The coil that drives a toy bird needs a former. It hangs under a thin plastic roof and repels a magnet just above, so the winding must sit high and must not be fitted upside down: that would reverse its push.

From the roof's underside, a post 4.5 mm thick hangs down 5.9 mm. The recess round it is 16.1 mm across at the roof and widens downward. The former is glued on.

The winding is 700 turns of 0.14 mm enamelled copper, up to 15.2 mm across. Its two ends go to tinned brass pins, 1 mm thick and 7 mm long, that lie level, 4.6 mm apart, below the winding. The start belongs on the plus pin, and the winder should find that hard to get wrong. Soldering brings the pins to about 300 °C for a moment. No iron is allowed, since it would hold the magnet down. We use 400,000 a year, in dry rooms.

Soldering decides the material. ABS would let go of hot pins, so I mould the bobbin in PBT with 30 % glass, round the two pins.

The bore is 4.6 mm and closed at the pin end, so the bobbin goes onto its post one way up only. The barrel wall is 1.1 mm and the flanges are 1.1 mm at the rim. Between them lies a window of about 5.0 × 4.2 mm = 21 mm². With its enamel the wire is about 0.16 mm thick, so 700 turns need 18 mm².

The flanges are 15.8 mm across, which covers the winding and fits the recess. Under the closed end, a bar 8 mm long and 3 mm high holds the pins.

Two slots cross the lower flange. The one over the plus pin reaches in to 0.5 mm from the barrel, where the winding starts. The other stops 1.9 mm short of it and serves only the finish, so the ends are hard to swap.

CAD program (build123d, mm):

```python
"""Bobbin, the way up it hangs: z = 0 is the underside of its lower flange, and the roof's underside lies at z = 7.4. Its bore is blind, so it goes on its post one way up. The winding starts through the deep slot, over the plus pin, and ends through the short one."""

from build123d import *

DRAFT = 1.0
RIB_DRAFT = 0.6
LEAD = 0.35  # lead-in of pegs, posts and their holes
BOBBIN_D, BOBBIN_L, BOBBIN_BORE, BOBBIN_WALL, FLANGE_T, FLANGE_TAPER = 15.8, 7.4, 4.6, 1.1, 1.1, 0.1
TERMINAL_D = 1
TERMINAL_Y = 2.3
TERMINAL_BAR = (2.8, 8, 3)


def outline(points, plane=Plane.XY):
    return plane * Face(Wire.make_polygon(points))


def spin(profile, at=(0, 0), mode=Mode.ADD):
    """Revolves a profile of (radius, z) about the upright through at."""
    revolve(Pos(*at) * outline(profile, Plane.XZ), Axis((*at, 0), (0, 0, 1)), mode=mode)


bore, barrel, rim, t, root = BOBBIN_BORE / 2, BOBBIN_BORE / 2 + BOBBIN_WALL, BOBBIN_D / 2, FLANGE_T, FLANGE_T + FLANGE_TAPER
thick, wide, high = TERMINAL_BAR
with BuildPart() as bobbin:
    spin([(0, 0), (rim, 0), (rim, t), (barrel, root), (barrel, BOBBIN_L - root), (rim, BOBBIN_L - t), (rim, BOBBIN_L),
          (bore + LEAD, BOBBIN_L), (bore + 0.02, BOBBIN_L - LEAD), (bore - 0.04, 1.1), (0, 1.1)])
    extrude(Plane.YZ * Pos(0, BOBBIN_L / 2) * Face.make_rect(2 * BOBBIN_D, BOBBIN_L), BOBBIN_D, both=True, taper=RIB_DRAFT, mode=Mode.INTERSECT)
    extrude(Plane.YZ * Pos(0, (0.5 - high) / 2) * Face.make_rect(wide, high + 0.5), thick / 2, both=True, taper=DRAFT)
    for way, reach in ((-1, barrel + 0.1), (1, 5)):
        extrude(Plane.YZ.offset(reach) * Pos(way * TERMINAL_Y, 0.5) * Face.make_rect(1, 2), rim, (1, 0, 0), taper=-DRAFT, mode=Mode.SUBTRACT)
        with Locations((0, way * TERMINAL_Y, -high / 2)):
            Cylinder(TERMINAL_D / 2, 2 * thick, rotation=(0, 90, 0), mode=Mode.SUBTRACT)

result = bobbin.part
```
